Design the small gear that turns a toy's propeller. It must slip when a finger stops the blades. Heights are measured up from the wheel axle's axis, which lies square to the upright propeller shaft and crosses it.

- An acetal crown gear on the axle has 20 teeth of module 0.5 at 20°, at heights 4.9 to 6.4. Its tips come within 2.25 mm of the propeller shaft's axis and its roots lie at 3.45.
- The propeller makes two turns for each turn of the axle.
- The shaft is 2 mm across and turns inside the gear when it slips.
- A steel washer, 4 mm across, supports the gear at height 4.5. A 3 mm coil spring presses on its top at 9.5 with 7 N.
- The ABS housing's lower bearing for this drive is a bore of 4.05 mm that begins at height 7.5.

Slip comes at 3 to 4 mN m; the shaft can move 0.3 up and 0.2 down. Grease is applied once. 800,000 a year.

Two turns for one against 20 teeth means ten teeth of module 0.5. Acetal runs well on steel and ABS with one greasing, and moulds the teeth to shape. Dry, it would wear and squeak on the crown's acetal, but greased and lightly loaded it will do.

Ten teeth at 20° are thin at the root, so the profile is shifted outward by 0.4 module. The tips then stand at 3.17 mm, 0.28 short of the crown's roots. The load is light: 4 mN m at 2.5 mm is 1.6 N.

The teeth are 2.5 mm tall, from height 4.5 to 7. That covers the crown's 4.9 to 6.4 even when the shaft moves up by 0.3 or down by 0.2.

Above them a plain hub, 3.9 mm across, reaches to 9.5. It runs in the housing's 4.05 mm bore and so serves as the shaft's lower bearing, and its top carries the spring. The bore of 2.1 mm leaves the shaft free to slip. The flat lower face is the main friction face, and the spring rubs on the top. So the moulding gate, 0.5 mm across, sits on the lower end of one tooth, 2.6 mm from the axis, where its scar clears the washer's edge at 2 mm.

The part in FreeCAD (millimetres):

```python
"""Propeller pinion. Loose on its shaft, between the spring and the washer; its hub is the shaft's lower journal.
z = 0 lies 16.5 below the wheel axle's axis, so height 4.5 is z = 21."""

import math
import FreeCAD as App
import Part
from FreeCAD import Vector

SLIP = 0.1
FINE_MODULE = 0.5
PRESSURE_ANGLE = 20
THINNING = 0.05
DEDENDUM, ROOT_ROUND = 1.45, 0.5  # in modules
PINION_TEETH = 10
PINION_SHIFT, PINION_ADDENDUM = 0.4, 1.34
GEAR_HUB_R = 1.95
SHAFT_D = 2
PROP_PINION_Z, PROP_PINION_TOP = (21, 23.5), 26


def polar(r, angle, z):
    return Vector(r * math.cos(math.radians(angle)), r * math.sin(math.radians(angle)), z)


def toothed(teeth, module, z0, z1):
    """Involute spur teeth with fully rounded roots, the first on +x."""
    angle = math.radians(PRESSURE_ANGLE)
    pitch = module * teeth / 2
    base, root, tip = pitch * math.cos(angle), pitch - module * (DEDENDUM - PINION_SHIFT), pitch + module * PINION_ADDENDUM
    thickness = module * (math.pi / 2 + 2 * PINION_SHIFT * math.tan(angle)) - THINNING

    def half(r):
        roll = math.acos(min(base / r, 1))
        return math.degrees(thickness / 2 / pitch + math.tan(angle) - angle - math.tan(roll) + roll)

    def flank(mid, way):
        curve = Part.BSplineCurve()
        curve.interpolate([polar(r, mid + way * half(r), z0) for r in radii])
        return curve.toShape()

    foot = root + module * ROOT_ROUND
    radii = [foot + (tip - foot) * t for t in (0, 0.15, 0.3, 0.5, 0.75, 1)]
    edges = []
    for k in range(teeth):
        mid, step = 360 * k / teeth, 360 / teeth
        edges.append(flank(mid, -1))
        edges.append(Part.Arc(*[polar(tip, mid + way * half(tip), z0) for way in (-1, 0, 1)]).toShape())
        edges.append(flank(mid, 1))
        edges.append(Part.Arc(polar(foot, mid + half(foot), z0), polar(root, mid + step / 2, z0), polar(foot, mid + step - half(foot), z0)).toShape())
    return Part.Face(Part.Wire(edges)).extrude(Vector(0, 0, z1 - z0))


hub = Part.makeCylinder(GEAR_HUB_R, PROP_PINION_TOP - PROP_PINION_Z[1], Vector(0, 0, PROP_PINION_Z[1]))
hub = hub.makeChamfer(0.2, [e for e in hub.Edges if abs(e.CenterOfMass.z - PROP_PINION_TOP) < 0.001])
bore = Part.makeCylinder((SHAFT_D + SLIP) / 2, PROP_PINION_TOP - PROP_PINION_Z[0], Vector(0, 0, PROP_PINION_Z[0]))

part = toothed(PINION_TEETH, FINE_MODULE, *PROP_PINION_Z).fuse(hub).removeSplitter()
result = part.cut(bore)
Part.show(result)
```
